Each blade of a helicopter's small tail rotor is held by a grip that rocks on a stud to change pitch. Two go on each aircraft, 48 a year.

Datum: the rotor shaft's axis; distances run outward along the blade.

1. Stud: 5 mm, with a hub face at 6.5 mm. Ball bearings of 5 x 10 x 4 mm sit at 7 to 11 and 17 to 21 mm, then a 1 mm shim and a 13 mm thrust bearing to 26.3 mm. A screw head ends at 30.3 mm. All but the first bearing go in from the blade's end.
2. Blade: root 5 mm thick, 13 mm wide, on an M3 bolt at 46 mm. It folds past 100 degrees each way.
3. Pitch link: ball centre at 14 mm, 12 mm off the stud's axis, square to the blade bolt. The ball stands 5 mm off its seat on an M2.5 screw. Force up to 67 N.
4. Pull: 900 N at 6,280 rpm.

Rotating mass here costs pull, so the grip is 7075, turned and bored, with the fork and the ball's flat milled after.

The 900 N passes from a shoulder at 17 mm to the outer bearing's outer ring, and on through shim and thrust bearing to the stud. The shoulder's ring, 8 to 10 mm across, sees 32 MPa. Between the bearings the bore narrows to 6 mm, which leaves 4 mm of thread for the pitch ball's screw.

The thrust bearing needs a 13.4 mm bore, open to the blade's end. In a 15 mm body that would leave 0.8 mm of wall, so the grip flares to 18 mm there and keeps 2.3 mm.

The fork's slot is 5.1 mm wide and starts at 30 mm, clear of the folding root. The wide bore hollows out the tines, so each has a 5.5 mm seat for a steel bush that carries the bolt up to the blade. Flats 17 mm apart seat the bushes' flanges.

CAD program (build123d, mm):

```python
"""Tail grip. Along z, outward from its inner end, which lies 7 mm from the rotor shaft's axis; the blade's bolt lies along x, the pitch ball at -y."""

import math
from build123d import *

UP = (0, 0, 1)
AFT = (1, 0, 0)
LEFT = (0, -1, 0)
STANDING = (Align.CENTER, Align.CENTER, Align.MIN)
LEAD_IN = 0.3


def on(at, z=UP, x=None):
    """A place with its z axis, and its x axis where that matters."""
    return Plane(origin=at, x_dir=x, z_dir=z).location


def outline(corners, mode=Mode.ADD):
    """A polygon in the open sketch; a third number rounds that corner."""
    points, ends = [Vector(c[0], c[1]) for c in corners], []
    for k, (corner, p) in enumerate(zip(corners, points)):
        a, b = (points[k - 1] - p).normalized(), (points[(k + 1) % len(points)] - p).normalized()
        if len(corner) > 2 and corner[2]:
            half = math.acos(a.dot(b)) / 2
            reach = corner[2] / math.tan(half)
            ends.append((p + a * reach, p + (a + b).normalized() * corner[2] * (1 / math.sin(half) - 1), p + b * reach))
        else:
            ends.append((p,))
    edges = []
    for here, following in zip(ends, ends[1:] + ends[:1]):
        if len(here) > 1:
            edges.append(Edge.make_three_point_arc(*here))
        if (following[0] - here[-1]).length > 1e-6:
            edges.append(Edge.make_line(here[-1], following[0]))
    face = Face(Wire(edges))
    add(face if face.normal_at().Z > 0 else -face, mode=mode)


def pad(x0, y0, x1, y1, r=0, mode=Mode.ADD):
    outline([(x0, y0, r), (x1, y0, r), (x1, y1, r), (x0, y1, r)], mode)


def rod(at, way, d, length, mode=Mode.ADD):
    with Locations(on(at, way)):
        Cylinder(d / 2, length, align=STANDING, mode=mode)


def hole(at, way, d, depth):
    rod(at, way, d, depth, Mode.SUBTRACT)


def block(x0, y0, z0, x1, y1, z1, mode=Mode.ADD):
    with Locations(((x0 + x1) / 2, (y0 + y1) / 2, (z0 + z1) / 2)):
        Box(abs(x1 - x0), abs(y1 - y0), abs(z1 - z0), mode=mode)


def spun(profile, place=Location(), mode=Mode.ADD):
    """Revolves a closed profile of (diameter, z) about the z axis of place."""
    face = Face(Wire.make_polygon([(d / 2, 0, z) for d, z in profile]))
    add(place * Solid.revolve(face, 360, Axis.Z), mode=mode)


BEARINGS = {"6902": (15, 28, 7), "6802": (15, 24, 5), "6804": (20, 32, 7), "6800": (10, 19, 5), "688": (8, 16, 5), "686": (6, 13, 5), "626": (6, 19, 6),
            "6807": (35, 47, 7), "MR105": (5, 10, 4), "F686": (6, 13, 5)}
BOND_GAP = 0.03
BONDED = {kind: d + BOND_GAP for kind, (bore, d, width) in BEARINGS.items()}  # in plastics, thin rings and turned seats, and for miniature bearings, whose play a press fit would close
THRUST = {"AXK0821": (8, 21, 7.5), "AX513": (5, 13, 4.3)}  # needle thrust bearings with their washers
BALL_M = 2.5
FORK_PLAY = 0.1


def grip_profile(d, fork_d, flare, length, nose, thrust, floor, seat_d, between=()):
    """The grip flares toward its fork, and is bored from there down to floor for the thrust bearing. between: the bore's steps between the seats of its two bearings."""
    relief = THRUST[thrust][1] + 0.4
    return [(seat_d + 0.6, 0), (d - 1, 0), (d, 0.5), (d, flare[0]), (fork_d, flare[1]), (fork_d, length - nose), (fork_d - nose, length), (relief + 0.6, length), (relief, length - LEAD_IN),
            (relief, floor), (seat_d, floor), *between, (seat_d, LEAD_IN)]


def cut_fork(d, start, length, gap, flat, bolt, bush_d, r):
    """The blade's slot, and the flats and seats for the bolt's bushes, in a grip along z; the bolt lies along x."""
    with BuildSketch(Plane.XZ.offset(-d), mode=Mode.PRIVATE) as slot:
        for x0, x1 in ((-gap / 2, gap / 2), (flat, flat + d), (-flat - d, -flat)):
            pad(x0, start, x1, length + 10, r)
    extrude(slot.sketch, amount=2 * d, mode=Mode.SUBTRACT)
    hole((-d, 0, bolt), AFT, bush_d, 2 * d)


TAIL_GRIP_FROM = 7
TAIL_GRIP_TO = 53
TAIL_GRIP_D = 15
TAIL_GRIP_SHOULDER = 10
TAIL_FORK_FROM = 30
TAIL_BOLT = 46
TAIL_ROOT_T = 5
TAIL_GRIP_FLAT = 7
TAIL_FORK_D, TAIL_FORK_FLAT, TAIL_BUSH = 18, 8.5, (3, 5.5, 7.5, 0.8)
TAIL_BALL_X = 14
TAIL_FLAT_L = 11
TAIL_FORK_R = 2


def tail_grip_profile():
    """Two shoulders bear on the ball bearings' outer rings."""
    (bore, d, width), seat_d, shoulder = BEARINGS["MR105"], BONDED["MR105"], TAIL_GRIP_SHOULDER
    between = [(seat_d, shoulder), (d - 2, shoulder), (d - 2, shoulder - 0.5), (bore + 1, shoulder - 0.5), (bore + 1, width + 0.5), (d - 2, width + 0.5), (d - 2, width), (seat_d, width)]
    return grip_profile(TAIL_GRIP_D, TAIL_FORK_D, (TAIL_FLAT_L + 0.5, 14), TAIL_GRIP_TO - TAIL_GRIP_FROM, 1.5, "AX513", shoulder + width - 0.2, seat_d, between)


TAIL_GRIP_PROFILE = tail_grip_profile()

ball = TAIL_BALL_X - TAIL_GRIP_FROM
with BuildPart() as grip:
    spun(TAIL_GRIP_PROFILE)
    cut_fork(TAIL_FORK_D, TAIL_FORK_FROM - TAIL_GRIP_FROM, TAIL_GRIP_TO - TAIL_GRIP_FROM, TAIL_ROOT_T + FORK_PLAY, TAIL_FORK_FLAT, TAIL_BOLT - TAIL_GRIP_FROM, TAIL_BUSH[1], TAIL_FORK_R)
    block(-TAIL_GRIP_D, -TAIL_GRIP_FLAT, -1, TAIL_GRIP_D, -TAIL_GRIP_D, TAIL_FLAT_L, Mode.SUBTRACT)
    hole((0, 0, ball), LEFT, BALL_M, TAIL_GRIP_D)

result = grip.part
```
